A folding arm is held by a sprung catch, released by pushing its button toward the frame's centre. This part must block that push until someone swings it aside by finger.

Take the pivot axis and the plate's top face as datums. The pivot is a 4 mm shoulder, 6 mm long, under a 7 mm head 3 mm high. The button has a groove from 23 to 26 mm outboard of the pivot, its floor level with the plate; beyond it stands a lip 10 mm wide and 4.9 mm high. The plate has 3.2 mm holes 7.5 mm inboard and outboard of the pivot, for a bought ball plunger, 5 x 6 mm with a 4 mm ball, to click into when shut and half a turn open. A notch for the button, 11 mm wide, starts 8.5 mm outboard of the pivot, and the outer hole opens into it.

Allow a 30 N thumb on the button. It lives outdoors, must be easy to see, and 3,000 are needed yearly.

The blocking feature is a tooth under the nose, 24 to 25.6 mm from the pivot. It reaches down to 1.2 mm above the plate, so it stands 3.7 mm deep behind the 4.9 mm lip. At the root it is 1.8 mm thick and nearly 10 mm wide. A 30 N push at its tip gives 30 x 3 / (9.8 x 1.8² / 6) = 17 MPa, modest for PA6-GF30.

Three thousand a year of a finger-shaped part justify a mould, and the red goes right through. The parting lies at 4.2 mm, with draft above and below, and the nose is hollowed from underneath. The sides are scooped for the fingers.

The seat under the screw head is 5.85 mm high, so the lever keeps 0.15 mm of float on the 6 mm shoulder and still turns when the screw is tight. The plunger is a light press into a blind pocket under the tail. Should it loosen, the plate below keeps it in. The pocket's mouth runs down to the plate's level, 0.1 mm below the tail's underside. If it ended at the tail, the round foot under the pivot would leave a film 0.1 mm thick and nearly 0.4 mm wide across the pocket's inner edge, which the mould couldn't release.

CAD program (CadQuery, mm):

```python
"""Latch lever."""

import cadquery as cq

LEAD_IN = 0.3  # the chamfer at the mouth of the plunger's pocket
LATCH_PARTING = 4.2
LATCH_PIN_D, LATCH_PIN_L, LATCH_FLOAT = 4, 6, 0.15
LATCH_TOOTH = [(24, 1.2), (25.5, 1.2), (25.65, 5.5), (23.7, 5.5)]  # radius and height; it stands 3.7 deep behind the catch's lip
DETENT_R = 7.5
PLUNGER_D = 5
PLUNGER_L = 6
PLUNGER_Z = 0.1


def lathe(points, origin=(0, 0, 0)):
    """A section of radius and height, revolved about z."""
    return cq.Workplane("XZ", origin=origin).polyline(points).close().revolve(360, (0, 0, 0), (0, 1, 0))


def faceted(*levels):
    """A body through plan outlines, each a height and its half at +y: the slopes between them are its facets and draft."""
    wires = []
    for z, half in levels:
        points = [(x, -y, z) for x, y in half] + [(x, y, z) for x, y in reversed(half)]
        wires.append(cq.Wire.makePolygon([cq.Vector(*p) for p in points], close=True))
    return cq.Workplane(obj=cq.Solid.makeLoft(wires, True))


LATCH_SEAT = LATCH_PIN_L - LATCH_FLOAT


def latch_rooms():
    """What the mould's steel takes out of the lever: from above, and from below."""
    head = lathe([(0, LATCH_SEAT), (3.7, LATCH_SEAT), (3.85, 16), (0, 16)])
    seat = (PLUNGER_D - 0.06) / 2  # a light press; once fitted, the plunger is shut in between this seat's floor and the top plate
    # the mouth runs out through the round foot, which reaches lower than the tail and would leave a film across it
    plunger = lathe(
        [(0, -1), (seat + LEAD_IN, -1), (seat + LEAD_IN, 0), (seat, LEAD_IN), (seat, PLUNGER_L), (1.5, PLUNGER_L), (1.4, PLUNGER_L + 2), (0, PLUNGER_L + 2)],
        origin=(-DETENT_R, 0, PLUNGER_Z),
    )
    lip = lathe([LATCH_TOOTH[1], (32, LATCH_TOOTH[1][1]), (32, 7), LATCH_TOOTH[2]]).intersect(
        cq.Workplane("XY", origin=(LATCH_TOOTH[0][0], 0, 0)).box(18, 12, 18)
    )
    nose = faceted((1, [(5.9, 2.5), (14, 1.9), (23, 3.1)]), (9, [(6.2, 2.2), (14, 1.6), (22.7, 2.8)]))
    return [head], [nose, plunger, lip]


def make_latch_lever():
    def plan(inset, scoop=0):  # the sides are hollowed for the fingers, before and behind the boss
        return [(x, y - inset - scoop * share) for x, y, share in ((-14, 4.4, 0.3), (-6, 5.5, 1), (3, 5.5, 1), (14, 4.6, 0.9), (23, 5, 0.1), (29, 4.8, 0.1))]

    side = [(28.45, 7), (26.5, 10.8, 1.5), (16, 11.2, 10), (3, 14.5, 4), (-4, 14.5, 3), (-13, 8.2, 1), (-13.1, LATCH_PARTING), (-13, 1.8), (5.5, 1.8), (7, LATCH_PARTING), (28.55, LATCH_PARTING)]
    profile = cq.Workplane("XZ", origin=(0, 6, 0)).polyline([p[:2] for p in side]).close().extrude(12)
    for x, z, radius in (p for p in side if len(p) > 2):
        profile = profile.edges(cq.selectors.NearestToPointSelector((x, 0, z))).fillet(radius)

    body = faceted((0, plan(0.15)), (LATCH_PARTING, plan(0)), (6, plan(0.05, 1)), (15, plan(0.4, 1)))
    above, below = latch_rooms()
    tooth = lathe(LATCH_TOOTH).intersect(body)
    boss = lathe([(0, LATCH_PARTING), (5.35, LATCH_PARTING), (5.1, 15), (0, 15)])
    # the foot that holds the plunger
    foot = cq.Workplane("XY", origin=(-DETENT_R / 2, 0, PLUNGER_Z)).slot2D(DETENT_R + 7.6, 7.6).extrude(2)

    lever = (
        body.union(boss)
        .intersect(profile)
        .union(tooth)
        .union(cq.Workplane("XY").circle(5.1).extrude(2))
        .union(foot)
    )
    for room in above + below:
        lever = lever.cut(room)
    return lever.cut(cq.Workplane("XY", origin=(0, 0, -1)).circle(LATCH_PIN_D / 2 + 0.1).extrude(18))


result = make_latch_lever()
```
